A metering section bolts onto an oil divider's base and houses one 4 mm piston that slides along x. Datum: centre of the joint face, z upward.

- The base carries the O-rings. Its mouths, x/y: supply 0/−4.9, control ±11.7/−4.9, delivery ±17.5/−4.9, indicators ±7.3/3.6, end chambers ±23/3.6.
- The piston needs 2 mm ports at x = 0, ±11.7 and ±16. At a stop, the land on that side starts at x = 18.2.
- End plugs: 5/16-32 UNEF, 12 mm collar, seated at x = ±31.5, noses reaching ±26.3.
- Two 1/4-20 cap screws, 22.2 mm long, heads 9.5 × 6.35 mm, at ±24.6/−4.9; at least 9 mm must enter the base.
- Two 1/8 NPT indicator ports, reached from above.
- Neighbouring sections stand every 23.4 mm.
- 241 bar; coolant splash; 5,000 a year.

The screws and the plugs compete for the same corners. With the bore over the y = 3.6 mm row, only 1.2 mm would remain between plug thread and screw hole. I move it to y = 4.6 mm, which gives 2.2 mm and still leaves the 12 mm collar inside the 23 mm thickness.

The axis lies 8.5 mm up and the block is 19 mm high. That leaves 2 mm between the screw counterbore and the plug thread, and 9.5 mm of screw in the base.

Five slanted 2 mm drillings run from the joint to the bore. Each plug hole ends at x = 21.8 mm, so the chamber feed at 23 mm runs up into it. At a stop, the land on that side keeps about 3 mm of bore to seal in, and the plug hole's drill cone guides the piston in.

I mill it from 11SMnPb30 bar, drill the bore 0.3 mm under size from both ends, ream and hone it, and mask it during zinc plating.

The part in OpenSCAD (millimetres):

```openscad
// Section 5T.

$fn = 96;
eps = 0.01;

// Threads: d, pitch, core
SMALL_THREAD = [7.94, 0.794, 7.2];  // 5/16-32 UNEF
PORT_THREAD = [9.95, 0.941, 8.8];  // 1/8-27 NPSF: straight, 9.92 to 10.1 over the roots, so that an NPTF taper wedges into it
TAP_ROOM = 1.55;  // pitches left untapped at the bottom of a drilled hole
RELIEF_PLAY = 0.3;  // a thread relief is so much over the major diameter
EDGE = 0.4;
SIDES = [1, -1];
SCREW_X = 24.6;
SCREW_Y = -4.9;
BORE_Y = 3.6;
SCREW_HEAD_HIGH = 6.35;
SCREW_HOLE = 6.6;
COUNTERBORE = 10.3;
PASSAGE = 2.0;
DRILL_POINT = 140;
// sense lines lead to the indicator ports, feeds to the end chambers
SENSE_X = 7.3;
CONTROL_X = 11.7;
DELIVERY_X = 17.5;
FEED_X = 23;
OVERRUN = 1.5;
DELIVERY_PORT = 16;
PISTON_PORTS = [
    [0, 0],
    for (port = [[CONTROL_X, CONTROL_X], [DELIVERY_X, DELIVERY_PORT]], s = SIDES) s * port
];  // x at joint and bore
RUN_OUT = 1.3;
PLUG_FLOOR = 21.8;
INDICATOR_X = 9.5;
INDICATOR_Y = -4.1;
INDICATOR_MOUTH = 10.6;
INDICATOR_DEEP = 9.4;
SENSE_Z = 10.8;

// Size 5T
bore = 4;
long = 63;
thick = 23;
high = 19;
bore_y = 4.6;
axis_z = 8.5;

// Drilled along +z from the origin, with a conical point past the depth
module drill(d, depth, lead = eps) {
    r = d / 2;
    point = r / tan(DRILL_POINT / 2);
    rotate_extrude()
        polygon([[0, -lead], [r, -lead], [r, depth], [0, depth + point]]);
}

// relief: a plain mouth of that depth clears the run-out under a head.
module tapped(thread, drilled, relief = 0) {
    depth = round(100 * (drilled - relief - TAP_ROOM * thread[1])) / 100;
    translate([0, 0, -eps])
        cylinder(d = thread[0], h = relief + depth + eps);
    if (relief > 0)
        translate([0, 0, -eps])
            cylinder(d = round(10 * (thread[0] + RELIEF_PLAY)) / 10, h = relief + eps);
}

module passage(start, end, past = 0) {
    run = end - start;
    translate(start)
        rotate([0, acos(run[2] / norm(run)), atan2(run[1], run[0])])
            drill(PASSAGE, norm(run) + past, OVERRUN);
}

module block() {
    hull() {
        translate([-long / 2, -thick / 2 + EDGE, EDGE])
            cube([long, thick - 2 * EDGE, high - 2 * EDGE]);
        translate([-long / 2 + EDGE, -thick / 2, EDGE])
            cube([long - 2 * EDGE, thick, high - 2 * EDGE]);
        translate([-long / 2 + EDGE, -thick / 2 + EDGE, 0])
            cube([long - 2 * EDGE, thick - 2 * EDGE, high]);
    }
}

module piston_holes() {
    row = [0, SCREW_Y, 0];
    axis = [0, bore_y, axis_z];
    wall = axis + (row - axis) / norm(row - axis) * bore / 2;

    // piston bore
    translate(axis)
        rotate([0, 90, 0])
            cylinder(d = bore, h = 2 * PLUG_FLOOR, center = true);

    // piston ports
    for (port = PISTON_PORTS)
        passage(row + [port[0], 0, 0], wall + [port[1], 0, 0], OVERRUN);
}

module screw_hole() {
    translate([SCREW_X, SCREW_Y, 0]) {
        translate([0, 0, -eps])
            cylinder(d = SCREW_HOLE, h = high + 2 * eps);
        translate([0, 0, high - SCREW_HEAD_HIGH])
            cylinder(d = COUNTERBORE, h = SCREW_HEAD_HIGH + eps);
    }
}

// The plug hole's cone funnels the piston into the bore
module plug_hole() {
    drilled = long / 2 - PLUG_FLOOR;
    translate([long / 2, bore_y, axis_z])
        rotate([0, -90, 0]) {
            drill(SMALL_THREAD[2], drilled);
            tapped(SMALL_THREAD, drilled, RUN_OUT);
        }
}

module indicator_port() {
    mouth_r = INDICATOR_MOUTH / 2;
    translate([INDICATOR_X, INDICATOR_Y, high]) {
        translate([0, 0, -INDICATOR_DEEP])
            cylinder(d = PORT_THREAD[2], h = INDICATOR_DEEP + eps);
        rotate([180, 0, 0])
            tapped(PORT_THREAD, INDICATOR_DEEP);
        // port mouth
        translate([0, 0, -mouth_r])
            cylinder(r1 = 0, r2 = mouth_r + eps, h = mouth_r + eps);
    }
}

module side_holes() {
    screw_hole();
    plug_hole();
    // chamber feed
    passage([FEED_X, BORE_Y, 0],
            [FEED_X, BORE_Y, axis_z - SMALL_THREAD[2] / 2 + OVERRUN]);
    indicator_port();
    // sense line
    passage([SENSE_X, BORE_Y, 0], [SENSE_X, INDICATOR_Y, SENSE_Z]);
}

difference() {
    block();
    piston_holes();
    side_holes();
    mirror([1, 0, 0])
        side_holes();
}
```
